- Lower half of the air-filled upper link of a soft robot arm that touches people.
- Datum: shoulder axis, on the link's axis; x points to the elbow fold at 343 mm.
- The same half without the tube holes, turned 180 degrees about the x axis, closes it from above; both are joined airtight along the sides.
- Shoulder: foam with a 91 mm opening grips the link from x = -37 to +37 mm. The link may run about 80 mm behind the axis.
- A domed wall, made to fit, is sealed inside at x = 204 to 212 mm.
- At the elbow a PVC film strip laps 4 mm over the link's end. An air passage 90 mm wide must stay open in the middle of the fold, with sealed film on both sides.
- Two 6 mm air tubes pass through at x = ±9 mm.
- Pressure 35 kPa, 40 at the relief valve. Bending at the shoulder 2.9 N m, with 49 N of thrust along the link.
- Light and soft to the touch; two a year.

Bending sets the radius. At 47 mm the tube wrinkles at (pi x 47² x 0.035 - 49) x 23.5 = 4,600 N mm, against 2,900 applied. The same radius squeezes the foam.

The skin then carries 0.035 x 47 = 1.65 N/mm round the tube. Plain soft film would creep under that, so I use PVC-coated polyester mesh, 0.4 mm thick, which breaks at 22 N/mm and still welds to PVC.

It is formed on a tool to its inflated shape, the two 6 mm port holes are punched, and a knife trims the edge. A 4 mm seam runs along each side.

Behind the shoulder the half-tube tapers into a flat lip 6 mm long. Toward the elbow it widens to 140 mm over the seams. There the lip is flat at both sides for the cross welds, and raised 2 mm in the middle to keep the 90 mm passage open.

CAD program (CadQuery, mm):

```python
"""Upper link bottom, drawn with its crown up (+z); in the arm it is turned over about the x axis."""

import math
import cadquery as cq

UPPER_L = 343  # shoulder axis to elbow
PORT_X = 9
FILM, LINK_R, SEAM_W, LIP_L = 0.4, 47, 4, 6
FLAT_W, ELBOW_W, SHUT = 60, 66, 0.8  # half widths at a flat-welded end and at the elbow; half height just before a weld
THROAT_W, THROAT_H, THROAT_RAMP = 90, 2, 20
NECK_L = 8
NECK_LAP = 4
TAIL_ROWS = [(-65, FLAT_W, SHUT), (-57, 57, 15), (-50, 52, 31), (-42, 48, 43), (-32, LINK_R, LINK_R)]
ELBOW_ROWS = [(NECK_L, ELBOW_W, THROAT_H + 0.4), (14, 65, 13), (22, 63, 23), (31, 60, 32), (42, 56, 39), (60, 51, 45), (95, LINK_R, LINK_R)]
PUCKER_H, PUCKER_L = 1.2, 24  # the seams ripple where a link tapers
UPPER_PUCKERS = [(224, 320)]
UPPER_ROWS = TAIL_ROWS + [(UPPER_L - x, w, h) for x, w, h in reversed(ELBOW_ROWS)]
PORT_D = 6


def row_at(rows, x):
    """Half width and half height at x, on curves through the rows that never overshoot them."""
    k = min(max(sum(r[0] <= x for r in rows) - 1, 0), len(rows) - 2)
    step = rows[k + 1][0] - rows[k][0]
    t, sizes = (x - rows[k][0]) / step, []
    for i in (1, 2):
        rates = [(b[i] - a[i]) / (b[0] - a[0]) for a, b in zip(rows, rows[1:])]
        slopes = [rates[0], *(2 * p * q / (p + q) if p * q > 0 else 0 for p, q in zip(rates, rates[1:])), rates[-1]]
        sizes.append((1 + 2 * t) * (1 - t) ** 2 * rows[k][i] + t * (1 - t) ** 2 * step * slopes[k] + t * t * (3 - 2 * t) * rows[k + 1][i] + t * t * (t - 1) * step * slopes[k + 1])
    return sizes


def slope_at(rows, x):
    a, b = max(x - 0.5, rows[0][0]), min(x + 0.5, rows[-1][0])
    return (row_at(rows, b)[1] - row_at(rows, a)[1]) / (b - a)


def pucker_at(puckers, x):
    """How far the edge of the +y seam is lifted at x; the other seam's dips as far."""
    return sum(PUCKER_H * math.sin(2 * math.pi * (x - a) / PUCKER_L) for a, b in puckers if a < x < b)


def stations(rows, puckers, count=72):
    """Places at even steps along the crown, closer where the link tapers or its seams ripple."""
    fine = [rows[0][0] + (rows[-1][0] - rows[0][0]) * k / 4000 for k in range(4001)]
    crown, run = [(x, row_at(rows, x)[1]) for x in fine], [0]
    for a, b in zip(crown, crown[1:]):
        run.append(run[-1] + math.dist(a, b) * (1.7 if pucker_at(puckers, a[0]) or a[1] < LINK_R else 1))
    return [fine[min(range(len(run)), key=lambda i: abs(run[i] - run[-1] * k / count))] for k in range(count + 1)]


def arch(w, h, out=0, slope=0):
    """Points on half an ellipse from seam to seam, or on the face that lies so far outside it."""
    points = []
    for k in range(13):
        c, s = math.cos(math.pi * k / 12), math.sin(math.pi * k / 12)
        size = math.hypot(h * c, w * s)
        far = out * math.hypot(1, slope * s * s)
        points.append((w * c + far * h * c / size, max(h * s + far * w * s / size, out)))
    return points


def film_section(x, w, h, slope, lift):
    """One layer of film across the link at x: an arch with a seam on each side."""
    return (
        cq.Workplane("YZ", origin=(x, 0, 0))
        .spline(arch(w, h), parameters=list(range(13)))
        .lineTo(-w - SEAM_W, -lift)
        .lineTo(-w - SEAM_W, -lift + FILM)
        .lineTo(-w - FILM, FILM)
        .spline(arch(w, h, FILM, slope)[::-1], parameters=list(range(13)))
        .lineTo(w + SEAM_W, lift + FILM)
        .lineTo(w + SEAM_W, lift)
        .close()
    )


def pinch_line(edge=ELBOW_W + SEAM_W):
    """Across the pinch: flat where it is welded, raised over the throat."""
    half = [(THROAT_W / 2 - THROAT_RAMP, THROAT_H), (THROAT_W / 2, 0), (edge, 0)]
    return [(-y, z) for y, z in reversed(half)] + half


def lip_section(x, under):
    """One ply of film at x, lying on the given line."""
    over = [(y, z + FILM) for y, z in reversed(under)]
    return cq.Workplane("YZ", origin=(x, 0, 0)).polyline(under + over).close()


def step_section(x, w, h, slope, under):
    """Where a taper ends and the film steps down to its lip, whose underside is given."""
    section = cq.Workplane("YZ", origin=(x, 0, 0)).spline(arch(w, h, FILM, slope), parameters=list(range(13)))
    for y, z in [(-w - SEAM_W, FILM), *under, (w + SEAM_W, FILM)]:
        section = section.lineTo(y, z)
    return section.close()


def skin(rows, puckers):
    """The upper half of a link along x. A shut end runs out in a flat welded lip, the other in a lip with the throat."""
    sections = [film_section(x, *row_at(rows, x), slope_at(rows, x), pucker_at(puckers, x)).val() for x in stations(rows, puckers)]
    edge = FLAT_W + SEAM_W
    ends = {FLAT_W: ([(-edge, 0), (edge, 0)], LIP_L - FILM), ELBOW_W: (pinch_line(), NECK_LAP)}
    half = cq.Workplane(obj=cq.Solid.makeLoft(sections))
    for (x, w, h), way in ((rows[0], -1), (rows[-1], 1)):
        under, length = ends[w]
        half = half.union(step_section(x, w, h, slope_at(rows, x), under).extrude(way * FILM))
        half = half.union(lip_section(x + way * FILM, under).extrude(way * length))
    return half


def port_place(rows, x):
    """On the outside of a skin's crown, square to it."""
    slope = slope_at(rows, x)
    plane = cq.Plane(origin=(x, 0, row_at(rows, x)[1]), xDir=(1, 0, slope), normal=(-slope, 0, 1))
    return cq.Workplane(plane).workplane(offset=FILM)


UPPER_PORTS = [port_place(UPPER_ROWS, -PORT_X), port_place(UPPER_ROWS, PORT_X)]

result = skin(UPPER_ROWS, UPPER_PUCKERS)
for port in UPPER_PORTS:
    result = result.cut(port.circle(PORT_D / 2).extrude(2, both=True))
```
